Users of a small robot connect their tools at a pocket in the top of its forearm, and this part closes the pocket and holds the connections. The pocket is 54 x 42 mm with 7 mm corner radii; from its rear outer corner, its floor has M3 threads at (6, 8) and (49, 16) and an opening from 12 to 44.5 mm along and 3.5 to 40.5 mm across, through which hoses and wires arrive. Four air lines at 6 bar pass through, each with an M5 hose elbow below and an M5 fitting of up to 10.6 mm diameter above, all with studs 2.8 mm long, together with one M8 x 1 socket that has an 11 mm hexagon. Plugs are pulled by hand, 1 mm wires must be kept out, and 1,500 are needed a year.

Each air line needs a fitting on both faces, so the simplest port is one M5 thread right through the plate. Two 2.8 mm studs need 5.6 mm, and a 6 mm plate takes both with 0.4 mm between their ends.

I use 6061-T6. It holds these threads and needs no coating in a dry room. The outline is laser-cut, and the holes are drilled and tapped in a jig.

The plate measures 53 × 41 mm, which leaves a seam of 0.5 mm in the pocket, too narrow for a 1 mm wire.

The four air ports follow an arc along two sides of the opening, at least 11 mm apart, so that fittings of 10.6 mm clear each other. The electrical socket has the remaining corner to itself, 21 mm or more from the nearest port, with room for a spanner. All five stay over the opening in the floor.

The model, in build123d:

```python
"""Interface plate, drawn where it lies in the forearm: the pocket's rear outer corner is at x = -132, y = -45 and its floor at z = 25; x runs forward, y inward and z up."""

import math
from collections import namedtuple
from build123d import *

SEAM = 0.5
DOWEL_SLOT = 1
POCKET, POCKET_FLOOR, INTERFACE_THICK = (-132, -78, -45, -3), 25, 6  # recess for air and signal ports: x from, to, y from, to
PITCH = {2.5: 0.45, 3: 0.5, 4: 0.7, 5: 0.8, 6: 1, 8: 1.25}
CLEARANCE = {2.5: 2.9, 3: 3.4, 4: 4.5, 5: 5.5, 6: 6.6, 8: 9}
Holes = namedtuple("Holes", "kind d depth spots out pitch along", defaults=[0, None])
WAYS = {"+X": (1, 0, 0), "-X": (-1, 0, 0), "+Y": (0, 1, 0), "-Y": (0, -1, 0), "+Z": (0, 0, 1), "-Z": (0, 0, -1)}
LEAD_IN, TAP_RUNOUT, SUNK_HEAD = 0.5, 2.5, 2.24  # chamfer; pitches drilled past a thread; countersink over screw diameter


def holes(kind, d, depth, face, level, spots, pitch=0):
    """Holes in the face that looks along an axis at level; spots are given in the two other coordinates."""
    k = "XYZ".index(face[1])
    return Holes(kind, d, depth, [(*s[:k], level, *s[k:]) for s in spots], WAYS[face], pitch)


AIR_OUTLETS, TOOL_SOCKET, INTERFACE_SCREWS = [(-93, -10), (-93, -21), (-97, -31.5), (-107.5, -36)], (-114, -13), [(-126, -37), (-83, -29)]
INTERFACE_HOLES = {
    "screws": holes("drill", 3.4, INTERFACE_THICK, "+Z", POCKET_FLOOR + INTERFACE_THICK, INTERFACE_SCREWS),
    "air ports": holes("tap", 5, INTERFACE_THICK, "+Z", POCKET_FLOOR + INTERFACE_THICK, AIR_OUTLETS),
    "socket": holes("tap", 8, INTERFACE_THICK, "+Z", POCKET_FLOOR + INTERFACE_THICK, [TOOL_SOCKET], 1)}


def polygon(corners, radius=0):
    with BuildSketch() as face:
        Polygon(*corners, align=None)
        if radius:
            fillet(face.vertices(), radius)
    return face.sketch


def oblong(u0, u1, v0, v1, radius=0):
    return polygon([(u0, v0), (u1, v0), (u1, v1), (u0, v1)], radius)


def upright(face, z0, z1, taper=0):
    """A plan extruded from z0 to z1."""
    with BuildPart() as body:
        with BuildSketch(Plane.XY.offset(z0)):
            add(face)
        way = (0, 0, math.copysign(1, z1 - z0))
        extrude(amount=abs(z1 - z0), dir=way)
        if taper:
            draft(body.faces().filter_by(Plane.XY, reverse=True), Plane((0, 0, z0), z_dir=way), taper)
    return body.part


def turned(profile):
    """A solid of revolution about z from (diameter, z) corners."""
    with BuildPart() as body:
        with BuildSketch(Plane.XZ):
            Polygon(*[(d / 2, z) for d, z in profile], align=None)
        revolve(axis=Axis.Z)
    return body.part


def pitch_of(group):
    return group.pitch or PITCH[group.d]


def slot_mouth(group):
    with BuildSketch(Plane(group.spots[0], x_dir=group.along, z_dir=group.out)) as mouth:
        SlotCenterToCenter(DOWEL_SLOT, group.d)
    return mouth.sketch.face()


def hole_bodies(*groups):
    """What the tools take out for these groups of holes."""
    bodies = []
    for group in groups:
        d, depth = group.d, group.depth
        if group.kind == "slot":
            bodies.append(Solid.extrude(slot_mouth(group), Vector(group.out) * -depth))
            continue
        if group.kind == "tap":
            core, end = d - pitch_of(group), depth + TAP_RUNOUT * pitch_of(group)
            side = [(d, 0), (d, -depth), (core, -depth), (core, -end)]
        elif group.kind == "seat":
            side = [(d + 2 * LEAD_IN, 0), (d, -LEAD_IN), (d, -depth)]
        elif group.kind == "lead":
            side = [(d + 2 * depth, 0), (d, -depth)]
        elif group.kind == "sunk":
            side = [(SUNK_HEAD * d, 1), (SUNK_HEAD * d, 0), (CLEARANCE[d], (CLEARANCE[d] - SUNK_HEAD * d) / 2), (CLEARANCE[d], -depth)]
        elif group.kind == "ream":
            side = [(d, 0), (d, -depth), (d - 0.2, -depth), (d - 0.2, -depth - 1)]
        else:
            side = [(d, 0), (d, -depth)]
        tool = turned([(0, side[0][1]), *side, (0, side[-1][1])])
        bodies += [Plane(spot, z_dir=group.out) * tool for spot in group.spots]
    return bodies


def interface_outline():
    x0, x1, y0, y1 = POCKET
    return oblong(x0 + SEAM, x1 - SEAM, y0 + SEAM, y1 - SEAM, 7)


with BuildPart() as plate:
    add(upright(interface_outline(), POCKET_FLOOR, POCKET_FLOOR + INTERFACE_THICK))
    add(hole_bodies(*INTERFACE_HOLES.values()), mode=Mode.SUBTRACT)

result = plate.part
```
